- Purpose: holds a slim mast upright on a drone's top deck; a compass rides on the mast, so it must not turn.
- Datum: deck centre, x outward along one arm, z = 0 on the deck.
- The deck's lobe is flat, 31 mm wide at its end at x = 110. Holes through it lead to M2.5 threads at (83, ±8) and (103, ±10.5). The deck is 1.6 mm thick and the threads are 4 mm deep; M2.5 x 6 screws hold the arm where nothing lies on the deck.
- The mast stands at x = 75 on a flat foot 15 mm across, with an M3 thread on its axis and a 2.1 mm locating hole, 4 mm deep, 5.5 mm further out.
- Load: 1 N sideways, 200 mm above the deck.
- Used outdoors; 3,000 a year.

The arm's own four threads can hold this piece too, so the deck needs no new holes. A flat plate reaches from them to the mast, and laser cutting makes it without tooling. Aluminium 6061-T6 is light and stiff enough: 1 N at 200 mm gives 200 N·mm, some 7 MPa across the plate at the locating pin.

The mast's screw comes from below, and its head must lie flush for the plate to sit flat. A 90 degree countersink, 6.8 mm wide round a 3.4 mm hole, is 1.7 mm deep. In 2 mm sheet that would leave 0.3 mm; 3 mm leaves 1.3.

The four screws that hold plate and arm must be M2.5 x 8. Plate and deck take up 4.6 mm, so the arm's usual 6 mm screws would have only 1.4 mm in the thread; 8 mm ones have 3.4.

A 2 mm hole at x = 80.5 takes a pressed dowel, which stops the mast turning on its single screw. The laser can't hold a press fit, so this hole is drilled after cutting and reamed to 1.99 mm, which grips an m6 dowel of 2.002 to 2.008 mm.

The outline widens from a round end at the mast to 29 mm at the outer screws, within the lobe. An 11 mm window saves 0.8 g.

The part in build123d (millimetres):

```python
"""Mast foot."""

from functools import cache
from build123d import *

FRAME_HOLE_D = 2.7
INNER_SCREWS = [(83, 8), (83, -8)]
OUTER_SCREWS = [(103, 10.5), (103, -10.5)]
MAST_R = 75
MAST_FOOT_T, MAST_FOOT_R, MAST_FOOT_END = 3, 8.5, 107.5
MAST_WINDOW_R, MAST_WINDOW_D = 95, 11
MAST_SCREW_HOLE, MAST_SINK_D = 3.4, 6.8  # ISO 10642 M3
DOWEL_D = 2
DOWEL_R = 5.5


@cache
def mast_foot_outline():
    wide = OUTER_SCREWS[0][1] + 4.5
    with BuildSketch() as outline:
        with BuildLine():
            Polyline((MAST_R - 3, -MAST_FOOT_R), (MAST_R + 8, -wide + 3), (MAST_FOOT_END, -wide), (MAST_FOOT_END, wide), (MAST_R + 8, wide - 3), (MAST_R - 3, MAST_FOOT_R))
            ThreePointArc((MAST_R - 3, MAST_FOOT_R), (MAST_R - MAST_FOOT_R, 0), (MAST_R - 3, -MAST_FOOT_R))
        make_face()
        fillet([v for v in outline.vertices() if v.X > MAST_R], 4)
        with Locations((MAST_WINDOW_R, 0)):
            Circle(MAST_WINDOW_D / 2, mode=Mode.SUBTRACT)
    return outline.sketch


with BuildPart() as foot:
    extrude(mast_foot_outline(), MAST_FOOT_T, dir=(0, 0, 1))
    with Locations(*INNER_SCREWS, *OUTER_SCREWS):
        Hole(FRAME_HOLE_D / 2)
    with Locations(Location((MAST_R, 0, 0), (180, 0, 0))):
        CounterSinkHole(MAST_SCREW_HOLE / 2, MAST_SINK_D / 2, counter_sink_angle=90)
    with Locations((MAST_R + DOWEL_R, 0)):
        Hole(DOWEL_D / 2)

result = foot.part
```
